- Job: the centre of the free-running front wheel round which a rubber track returns on a remote-control mower.
- Datum: the wheel's axis and its middle plane.
- Bearings: two sealed 20 × 47 × 14 mm ball bearings, outer faces 34 mm each side of the middle plane. The outer rings turn with the wheel. Shoulders 40 mm apart on a fixed 25 mm axle space the inner rings.
- Wheel webs: two 2.5 mm steel discs, back to back at the middle plane, with 55.2 mm holes.
- Room: the track's guide teeth pass 46 mm from the axis, on both sides of the wheel.
- Load: 2.1 kN radial in full-torque reverse, plus track tension, at about 120 rpm.
- Surroundings: mud and wet grass.
- Quantity: 800 a year.

The discs must be welded on, and that heat would pull finished bearing seats out of round. So I cut the hub from S235 tube, weld the discs to it, and only then face it and bore the seats.

- The outside is 55 mm, which slips into the discs' holes and stays well inside the guide teeth.
- Length is 68 mm, so the bearings finish flush with the ends.
- The seats are 46.98 mm, a press fit, because the outer rings turn under the load.
- The 41 mm middle bore leaves a 3 mm shoulder behind each ring. The wall is 7 mm there and 4 mm over the bearings.
- One seat is 14 mm deep and the other 14.5. The axle already spaces the inner rings; with two tight shoulders, any length error would load the balls sideways.
- A 0.5 mm chamfer at each seat starts the bearing straight.

The model, in OpenSCAD:

```openscad
// Idler hub.

$fn = 96;

HUB_D = 55;
HUB_BORE = 41;
IDLER_HUB_L = 68;
BEARING_D = 47;
BEARING_W = 14;
SEAT_D = BEARING_D - 0.02;
SEAT_FLOAT = 0.5;  // one seat is deeper than its bearing, so that no length error goes through the balls

length = IDLER_HUB_L;

h = length / 2;
seat = SEAT_D / 2;

function half(depth) = [
    [HUB_D / 2, h - 1],
    [HUB_D / 2 - 1, h],
    [seat + 0.5, h],
    [seat, h - 0.5],
    [seat, h - depth],
    [HUB_BORE / 2, h - depth]
];

function flipped(points) = [for (k = [len(points) - 1 : -1 : 0]) [points[k][0], -points[k][1]]];

rotate_extrude()
    polygon(concat(half(BEARING_W + SEAT_FLOAT), flipped(half(BEARING_W))));
```
